Wanted: the plain bearing between an iron carriage and its hardened, chromed guide rod. Four go in each boring machine, 1,200 a year.

Take the carriage's end face as zero, inward negative. The seat is a 36 mm bore that runs right through the carriage. Oil enters this bore through a 4 mm hole centred at -50, and must not be covered. The rod measures 27.95.

Outside the face, a rubber bellows has to hold on to the bearing: its cuff is 14 long with a 39 mm bore, and has an inner bead of 37 mm bore from 3 to 6.

Load is 420 N across the rod at most; speed is 50 mm/s forward and 250 mm/s back, some ten times a minute. The carriage also tips, so the ends carry more than the middle. Fine wood dust surrounds the bellows, and oiling is monthly.

Slow, oiled, tipping motion on a hard rod suits tin bronze, CuSn12. Turned from cored bar in one chucking, seat and bore come out concentric.

The body is 45 mm long, which ends 3 mm short of the oil hole's edge. It measures 36.06 mm over the seat, for a 0.06 mm press fit. The bore is made 28.1 mm; pressing closes it by about 0.05, which leaves 0.10 mm of play on the rod.

A 40 mm collar stops the bush at the carriage's face. It is 14 mm long, so it fills the bellows' cuff and stretches it by 1 mm, and a 38 mm groove from 3 to 6 mm takes the bead. The bore runs through the collar too: 59 mm in all. Less two 4 mm oil grooves, the pressure is 420 / (28 x 51) = 0.3 MPa.

The ends of the bore are chamfered, so the rod enters without scraping.

The model, in OpenSCAD:

```openscad
// Guide bush.

$fn = 96;
eps = 0.01;

EDGE_BREAK = 0.5;
CHAMFER = 1;
ROD_D = 28;
BUSH_D = 36;
BUSH_L = 45;
BUSH_COLLAR_D = 40;
BUSH_COLLAR_L = 14;
BUSH_TIGHT = 0.06;
BUSH_BORE = ROD_D + 0.1;  // the bore closes by 0.05 as it is pressed in
OIL_GROOVE_D = ROD_D + 2;
OIL_GROOVE_W = 4;
OIL_GROOVE_Z = [-30, -5];
BEAD_GROOVE_D = BUSH_COLLAR_D - 2;
BEAD_Z = [3, 6];


// Widens the mouth of a bore that runs up from z = 0.
module countersink(d, bevel = EDGE_BREAK) {
    translate([0, 0, -eps])
        cylinder(h = bevel + 2 * eps, r1 = d / 2 + bevel + eps, r2 = d / 2 - eps);
}

// A through bore with both mouths chamfered.
module bore(d, start, end, bevel) {
    translate([0, 0, start - eps])
        cylinder(h = end - start + 2 * eps, d = d);
    translate([0, 0, start])
        countersink(d, bevel);
    translate([0, 0, end])
        mirror([0, 0, 1])
            countersink(d, bevel);
}

// The stepped body, with both ends chamfered.
module shaft(bevel) {
    r0 = (BUSH_D + BUSH_TIGHT) / 2;
    r1 = BUSH_COLLAR_D / 2;
    rotate_extrude()
        polygon([
            [0, -BUSH_L],
            [r0 - bevel, -BUSH_L],
            [r0, -BUSH_L + bevel],
            [r0, 0],
            [r1, 0],
            [r1, BUSH_COLLAR_L - bevel],
            [r1 - bevel, BUSH_COLLAR_L],
            [0, BUSH_COLLAR_L]
        ]);
}

// An outer groove, d across its floor.
module groove(d, start, width) {
    rotate_extrude()
        translate([d / 2, start])
            square([d / 2, width]);
}


difference() {
    shaft(bevel = CHAMFER);
    groove(BEAD_GROOVE_D, BEAD_Z[0], BEAD_Z[1] - BEAD_Z[0]);
    bore(BUSH_BORE, -BUSH_L, BUSH_COLLAR_L, EDGE_BREAK);
    for (z = OIL_GROOVE_Z)
        translate([0, 0, z])
            cylinder(h = OIL_GROOVE_W, d = OIL_GROOVE_D);
}
```
